- First gear of a 4:1 reduction in a small pump drive.
- Datum: end face of the motor shaft, distances forward.
- Motor shaft: steel, 10 across, with a 5 mm bore 13 deep in its end.
- Mating wheel: 48 teeth, module 0.5, 20°, profile shift -0.35, axis 15 away; its teeth lie from 1.4 to 11.4.
- A bearing housing begins at 13.4.
- 2,400 rpm, both directions; 0.16 N m running, about 0.5 N m at stall.
- Total backlash near 0.08 mm.
- Runs in grease, often overnight. 2,000 needed a year.

A 4:1 ratio against 48 teeth means 12. Standard 20° teeth undercut below 17, so the profile is shifted by +0.35 module, which also matches the wheel and keeps the centres at 15 mm. The tips remain about 0.15 mm wide.

The root circle is only 5.1 mm across, too small to bore for a shaft. So the gear has a shank instead, 5.02 mm by 12 long, pressed into the motor's bore until the teeth meet the shaft's end.

Teeth 12 mm long cover the wheel's 10 with some over at each end and stop 1.4 mm from the housing. At stall they carry 0.5 N m / 3 mm = 170 N; over 10 mm of face, with a form factor near 0.3, that bends them at about 110 MPa. Wear matters more, since each tooth meshes four times per turn of the wheel. Hence 42CrMo4, turned, hobbed, hardened at the teeth and ground on the shank.

The part in FreeCAD (millimetres):

```python
"""Pinion. Its shank is pressed into the motor's shaft until the teeth, from z = 0, bear on the shaft's end."""

import FreeCAD as App
import Part
from FreeCAD import Vector
from math import acos, cos, pi, radians, sin, tan

EDGE = 0.3
LIGHT_PRESS = 0.02
MODULE = 0.5
PINION_TEETH = 12
SHIFT = 0.35
BACKLASH = 0.04
PINION_W, SHANK_D, SHANK_L = 12, 5, 12


def polar(r, a):
    return Vector(r * cos(a), r * sin(a), 0)


def gear_outline(teeth, shift):
    """Involute teeth of 20 degrees, the first on +x."""
    pitch, pressure = MODULE * teeth / 2, radians(20)
    base, root, tip = pitch * cos(pressure), pitch - MODULE * (1.25 - shift), pitch + MODULE * (1 + shift)
    involute = lambda r: tan(acos(min(base / r, 1))) - acos(min(base / r, 1))
    half = (pi / 2 + 2 * shift * tan(pressure) - BACKLASH / MODULE) / teeth + involute(pitch)
    flank = [(r, half - involute(r)) for r in (root + (tip - root) * i / 5 for i in range(6))]
    edges = []
    for k in range(teeth):
        side = lambda way, n=k: [polar(r, 2 * pi * n / teeth + way * a) for r, a in flank]
        for way in (-1, 1):
            curve = Part.BSplineCurve()
            curve.interpolate(side(way))
            edges.append(curve.toShape())
            if way == -1:
                edges.append(Part.Arc(side(-1)[-1], polar(tip, 2 * pi * k / teeth), side(1)[-1]).toShape())
        edges.append(Part.Arc(side(1)[0], polar(root, 2 * pi * (k + 0.5) / teeth), side(-1, k + 1)[0]).toShape())
    return Part.Face(Part.Wire(edges))


shank = Part.makeCylinder((SHANK_D + LIGHT_PRESS) / 2, SHANK_L, Vector(0, 0, -SHANK_L))
shank = shank.makeChamfer(EDGE, [e for e in shank.Edges if e.BoundBox.ZMax < -SHANK_L / 2])
teeth = gear_outline(PINION_TEETH, SHIFT).extrude(Vector(0, 0, PINION_W))

result = shank.fuse(teeth).removeSplitter()
Part.show(result)
```
